A signal lamp stands on top of the console column, and the column is an open steel tube. Give the lamp something to stand on.

From the column's axis: the tube is 60 mm square with a 2.5 wall and 4 mm outside corners. The lamp's foot is 46 x 54 and 5 thick, with two M4 clearance holes at (17, 22) and (-17, -22). Its wires drop from the middle of the foot into the tube, and the fitter needs room to feed them through by hand. The lamp weighs 0.3 kg and is 284 high; allow for a knock of 30 N at its top. Nobody can reach inside the tube to hold a nut. The column is painted after fabrication. 60 a year.

Since no nut can be held inside the tube, the cap itself carries the threads. It is S235, laser-cut and tapped, then welded on and painted with the column, its two threads plugged to keep the paint out.

The knock sets the thread load: 30 N x 284 mm = 8,520 N mm, taken over the 40 mm from the far screw to the foot's edge, pulls about 210 N. A plate 4 thick gives M4 one diameter of thread, which holds that many times over and still welds well to a 2.5 mm wall.

The outline is the tube's own, 60 square with 4 mm corners, so the weld runs round an even edge. A 26 mm hole in the middle passes the wires with their ends on, and the lamp's foot covers it completely.

The model, in FreeCAD:

```python
"""Column cap, drawn where it stands in the machine: the column's axis is at x = -42, y = 315, and z = 0 is the floor."""

import FreeCAD as App
import Part
from FreeCAD import Vector

UP = Vector(0, 0, 1)
DOWN = Vector(0, 0, -1)
DECK_Z = 900


def span(width, middle=0):
    return middle - width / 2, middle + width / 2


COLUMN, COLUMN_W, COLUMN_Z = (-42, 315), 60, (DECK_Z + 10, 1562)
COLUMN_X, COLUMN_Y, COLUMN_TOP = span(COLUMN_W, COLUMN[0]), span(COLUMN_W, COLUMN[1]), COLUMN_Z[1] + 4
TOWER_SCREWS = [Vector(COLUMN[0] + 17 * s, COLUMN[1] + 22 * s, COLUMN_TOP + 5) for s in (-1, 1)]


def block(xs, ys, zs, r):
    """A block between three pairs of faces; r rounds the upright edges."""
    box = Part.makeBox(xs[1] - xs[0], ys[1] - ys[0], zs[1] - zs[0], Vector(xs[0], ys[0], zs[0]))
    upright = [e for e in box.Edges if abs(e.tangentAt(e.FirstParameter).dot(UP)) > 0.99]
    return box.makeFillet(r, upright)


cap = block(COLUMN_X, COLUMN_Y, (COLUMN_Z[1], COLUMN_TOP), 4)
cap = cap.cut(Part.makeCylinder(26 / 2, 4, Vector(*COLUMN, COLUMN_TOP), DOWN))

# Tapped holes for M4x12 screws, right through
for seat in TOWER_SCREWS:
    cap = cap.cut(Part.makeCylinder(4 / 2, 12, seat, DOWN))

result = cap
Part.show(result)
```
